- Task: carry landing loads from a skid up to the frame of a 47.5 kg drone.
- Datum: the middle of the upper socket, on the leg's axis. The leg leans outward by 8.7° on its way down and is upright in side view.
- Upper socket: 50 mm long with a 22.3 mm bore. Two M5 bolts cross it sideways, 11 mm above and below the middle. A nylon plug, 18.8 mm across and 43 mm long, is glued into the leg flush with its top and takes the bolts' squeeze.
- Skid: an 18 mm tube running fore and aft, its centre 503 mm down the leg's axis. A clamp grips the leg up to 42 mm from that centre. The leg mustn't touch the skid.
- Cross-brace: clamped round the leg 316 mm down the axis.
- Load: 1.4 kN upward at the skid in an 8 g landing with a full tank.
- Mud, pesticide, hose rinsing.
- 30,000 a year.

The leg is straight and round at both joints, so a sawn tube does the job without tooling. It is 22 mm outside to suit the socket, with a 1.5 mm wall, in 6061-T6, anodised against mud and chemicals.

The worst bending is at the brace, because the leg leans. The skid lies 28 mm further out there, so 1.4 kN x 28 mm = 40 N m. Divided by 464 mm³ this is 86 MPa, plus 15 MPa of compression. Landing on one skid alone would double that to about 200 MPa, still below the yield of about 275 MPa.

The tube is 515 mm long. It ends flush with the socket's top, and stops 13 mm from the skid's centre, 4 mm clear of its surface. Two 5.2 mm holes, 22 mm apart, are drilled right through for the M5 bolts.

CAD program (CadQuery, mm):

```python
"""Front leg."""

import math
import cadquery as cq

RAIL_Z = (484, 540)
RAIL_MID = sum(RAIL_Z) / 2
SKID_Z = 15
SKID_D = 18
LEG_D, GEAR_WALL, SPLAY = 22, 1.5, 8.7
LEG_SOCKET = 50
LEG_BOLTS = (-11, 11)


def cos(a):
    return math.cos(math.radians(a))


def down_leg(z):
    return (RAIL_MID - z) / cos(SPLAY)


def leg_length():
    return down_leg(SKID_Z) - SKID_D / 2 - 4


d = LEG_D
wall = GEAR_WALL
z0 = -leg_length()
z1 = LEG_SOCKET / 2

bores = (
    cq.Workplane("YZ")
    .pushPoints([(0, z) for z in LEG_BOLTS])
    .circle(5.2 / 2)
    .extrude(LEG_D, both=True)
)

result = (
    cq.Workplane("XY", origin=(0, 0, z0))
    .circle(d / 2)
    .circle(d / 2 - wall)
    .extrude(z1 - z0)
    .cut(bores)
)
```
